- Links a tap's lever to its rubber valve cup. One per tap, 100,000 a year.
- Datum: the bonnet's flat top, on the valve's axis.
- Bonnet: a 6.3 mm hole, with its ceiling at -3 mm.
- Lever: two 4 mm pins on one line at +3.6 mm, pointing inward, with 2.1 mm between their tips. Their 5.6 mm bosses start 3.4 mm from the axis. The lever is stiff, so the pins can't be spread, and it comes on from the back.
- Spring: 11.5 mm outside, 9.5 mm inside, 14 mm long when fitted under the ceiling. It pushes the stem down with 10 to 18 N.
- Cup: its nose is 8.4 mm in diameter, from -18.5 to -29 mm, and is pulled up by the stem.
- The lift must end at 4 mm, where the pins may pull with 260 N.
- It stays dry and slides without grease.

Sliding dry in a plated hole suggests acetal. I mould it in two halves parted along the axis, so that they form the notches and coring without slides.

Since the pins can't spread, each side has a hooked notch. It opens to the back 3.5 mm below the pins' working place. The stem is pushed up against the spring, the pins slide in, and the spring then draws the stem down until they sit at the hook's top.

A 1.8 mm web stays between the notches: 260 / (1.8 × 5.9) = 24 MPa, well within acetal's strength. An 8.4 mm shoulder, 4 mm below the ceiling when shut, ends the lift and fits inside the spring.

The spring stands on an 11.5 mm collar. Below it a button with a 5.6 mm head and a 3.8 mm neck snaps into the cup's nose. Pockets in the thick parts keep the walls even.

The part in CadQuery (millimetres):

```python
"""Stem. Its origin is on the valve's axis at the bonnet's lower edge, 9 mm below the bonnet's flat top."""

import cadquery as cq

BONNET_H = 9
CEILING = 6
STEM_D = 6
STEM_TOP = 17.5
LIFT, CAM_PLAY, NOTCH_DROP = 4, 0.6, 3.5
COLLAR_Z, SPRING_Z, SHOULDER_D, STEM_WEB = -9.5, -8, 8.4, 1.8
BUTTON = [(0, -16.5), (1.6, -16.5), (2.8, -14.6), (2.8, -14), (1.9, -14), (1.9, COLLAR_Z)]  # on the stem, and its socket in the cup
SPRING_D = 11.5
PIN_D = 4
PIN_Z = 3
PIN_PLAY = 0.3
LEVER_Z = BONNET_H + CAM_PLAY

stop, pin, notch = CEILING - LIFT, LEVER_Z + PIN_Z, PIN_D + PIN_PLAY
stem = (
    cq.Workplane("XZ")
    .polyline([
        *BUTTON, (SPRING_D / 2, COLLAR_Z), (SPRING_D / 2, SPRING_Z), (SHOULDER_D / 2, SPRING_Z), (SHOULDER_D / 2, stop),
        (STEM_D / 2, stop), (STEM_D / 2, STEM_TOP), (0, STEM_TOP),
    ])
    .close()
    .revolve(360, (0, 0), (0, 1))
)
stem = stem.edges(">Z").fillet(0.4)
r = SHOULDER_D / 2 + 0.1
stem = stem.edges(
    cq.selectors.BoxSelector((-r, -r, SPRING_Z - 0.1), (r, r, SPRING_Z + 0.1), boundingbox=True)
).fillet(0.2)

# a hooked notch for each of the lever's pins, and coring below it
side = cq.Workplane("YZ", origin=(STEM_WEB / 2, 0, 0))
pockets = (
    side.center(0, pin - NOTCH_DROP / 2)
    .slot2D(NOTCH_DROP + notch, notch, 90)
    .extrude(SHOULDER_D / 2)
)
pockets = pockets.union(
    side.center(STEM_D / 2, pin - NOTCH_DROP).rect(STEM_D, notch).extrude(SHOULDER_D / 2)
)
for low, high, d in ((SPRING_Z + 0.5, stop - 1.5, SHOULDER_D), (stop + 0.5, CEILING - 0.5, STEM_D)):
    pockets = pockets.union(
        side.center(0, (low + high) / 2)
        .rect(d / 2, high - low)
        .extrude(SHOULDER_D / 2)
        .edges("|X")
        .fillet(0.8)
    )

result = stem.cut(pockets).cut(pockets.mirror("YZ"))
```
